When a drone's arm is locked, a thumb screw comes up through the hub plate and then enters this part, which backs up its tip. The hub plate alone locates the arm.

- Datum: an M2.5 screw that holds the part from below against a flat seat on the arm's clamp. x runs outward along the arm.
- The clamp is 5 mm thick, centred on x = 0. Its two legs stand 10.8 mm apart, either side of the part, and must keep it from turning.
- Thumb screw: M3, at x = 8 mm. It and the part can each float 0.1 mm on their fixings, and must never bind.
- Height from the seat down to the hub plate: 4.5 mm, including a screw head of 1.4 mm.
- 1,200 a year, for outdoor use.

Height comes first: 2 mm of sheet and the 1.4 mm head leave 1.1 mm above the hub plate. Since this piece only backs up the screw, phenolic laminate will do, routed from flat sheet.

The shank is 10.7 mm wide, so the clamp's legs key it with 0.05 mm on each side and one screw is enough to hold it. Beyond the clamp it widens to a head of about 14 mm, for more material round the thumb screw.

That hole is 3.7 mm, or 0.35 mm of room all round an M3 screw. The two floats add up to 0.2 mm, but the part can also turn between the legs: 0.1 mm of play over the clamp's 5 mm is 0.02 rad, which moves the hole 0.16 mm sideways. With the float of 0.1 mm along the arm, the hole can stand 0.19 mm off, and the thumb screw's own 0.1 mm makes 0.29 mm. In a 3.5 mm hole, with 0.25 mm of room, the screw could bind by 0.04 mm; this one leaves 0.06 mm to spare. All corners are rounded to 1.5 mm, which the cutter needs at the two inside ones.

CAD program (build123d, mm):

```python
"""Lock tongue. The second layer that the thumb screw enters. Its shank is keyed between the legs of the arm's clamp."""

from build123d import *

PLATE_T = 2
CLEAR = 2.7
CORNER = 1.5  # radius of all corners
ROOT_T = 5
STEM_W, GUIDE_Y = 6, 8.4
GUIDE_X, LOCK_X = 29, 37  # from the pivot, along the arm
TONGUE_BACK, TONGUE_HEAD_W, TONGUE_PLAY = 4, 15, 0.1
TONGUE_HOLE = 3.7  # room for the float of tongue and thumb screw, and for the tongue's turn between the legs


def rounded(points, radius):
    """A polygon with round corners, its face looking up."""
    turning = sum(a[0] * b[1] - b[0] * a[1] for a, b in zip(points, [*points[1:], points[0]]))
    with BuildSketch() as shape:
        Polygon(*(points if turning > 0 else points[::-1]), align=None)
        fillet(shape.vertices(), radius)
    return shape.sketch


shank, reach = GUIDE_Y - STEM_W / 2 - TONGUE_PLAY / 2, LOCK_X - GUIDE_X
neck, head = ROOT_T / 2 + CORNER, TONGUE_HEAD_W / 2
half = [(-TONGUE_BACK, shank), (neck, shank), (reach - 1, head), (reach + 4.5, head / 2)]
with BuildPart() as tongue:
    with BuildSketch():
        add(rounded([*half, *[(x, -y) for x, y in half[::-1]]], CORNER))
        Circle(CLEAR / 2, mode=Mode.SUBTRACT)
        with Locations((reach, 0)):
            Circle(TONGUE_HOLE / 2, mode=Mode.SUBTRACT)
    extrude(amount=PLATE_T)

result = tongue.part
```
